A camera gimbal of 0.32 kg hangs from an aircraft through four rubber balls, set at the corners of a 64 mm square between an upper and a lower carrier 7 mm apart; the balls snap into 6 mm holes. The upper carrier is screwed from below to four M3 posts on a 30.5 mm square. The lower one takes a motor with an 18 mm centring boss and four M2.5 screws on a 25 mm circle, and a controller with two M2 screws at (±14, -23) mm from the centre; leads run down the middle, full thrust triples the weight, and one pair is needed a year.

Both carriers need the same four ball holes, so one shape with both sets of screw holes serves twice. The spare holes earn their place: a key reaches the upper plate's screws through the lower one. The 18 mm centre hole locates the motor below and passes the leads above.

At three times its weight the gimbal pulls 9.5 N, or 2.4 N a ball. On the upper plate the ball sits 24 mm beyond the nearest post screw; on the lower one it sits 33 mm beyond the nearest motor screw, which makes 79 N·mm. Even if all of that fell on the 20 mm neck of a tip, 1.5 mm phenolic laminate would see 10.5 MPa, about a tenth of its bending strength.

The blank is 76 mm square. A round scoop in each side takes away material that carries nothing and leaves a cross, 54 mm across its waist. The tips are rounded about the ball holes, so each keeps an even 3 mm rim on its outer side. Routing from sheet suits two flat pieces.

CAD program (CadQuery, mm):

```python
"""Damper plate. A thin cross with a damper in each tip. The upper one takes the hanger's screws, the lower one the pan motor's and the controller's; the spare holes let the key through."""

from math import cos, radians, sin
import cadquery as cq

M2_CLEAR = 2.2
M25_CLEAR = 2.7
M3_CLEAR = 3.2
HANGER_SQUARE = 30.5
DAMPER_PLATE, DAMPER_SHEET, DAMPER_WAIST, DAMPER_SCOOP = 76, 1.5, 54, 30
DAMPER_SQUARE = 64
DAMPER_HOLE = 6
CONTROLLER_AT = -29
CONTROLLER_SCREWS = (28, 6)
PAN_MOTOR = (32, 21, 5, 25)
SLIP_RING = (7.9, 19, 5)
PAN_BASE_SIZES = (15, 18, 6, 2, SLIP_RING[0])
SIDES = (-1, 1)


def polar(radius, angle):
    return radius * cos(radians(angle)), radius * sin(radians(angle))


def square(side):
    return [(x * side / 2, y * side / 2) for x, y in ((1, 1), (-1, 1), (-1, -1), (1, -1))]


def bolt_circle(diameter):
    return [polar(diameter / 2, 45 + 90 * k) for k in range(4)]


CONTROLLER_HOLES = [(s * CONTROLLER_SCREWS[0] / 2, CONTROLLER_AT + CONTROLLER_SCREWS[1]) for s in SIDES]

scoops = (
    cq.Workplane("XY")
    .polarArray(DAMPER_WAIST / 2 + DAMPER_SCOOP, 0, 360, 4)
    .circle(DAMPER_SCOOP)
    .extrude(DAMPER_SHEET)
)

plate = (
    cq.Workplane("XY")
    .rect(DAMPER_PLATE, DAMPER_PLATE)
    .extrude(DAMPER_SHEET)
    .cut(scoops)
    .edges("|Z")
    .fillet((DAMPER_PLATE - DAMPER_SQUARE) / 2)
    .faces(">Z")
    .workplane(origin=(0, 0, 0))
    .hole(PAN_BASE_SIZES[1])
    .pushPoints(square(DAMPER_SQUARE))
    .hole(DAMPER_HOLE)
    .pushPoints(square(HANGER_SQUARE))
    .hole(M3_CLEAR)
    .pushPoints(bolt_circle(PAN_MOTOR[3]))
    .hole(M25_CLEAR)
    .pushPoints(CONTROLLER_HOLES)
    .hole(M2_CLEAR)
)

result = plate
```
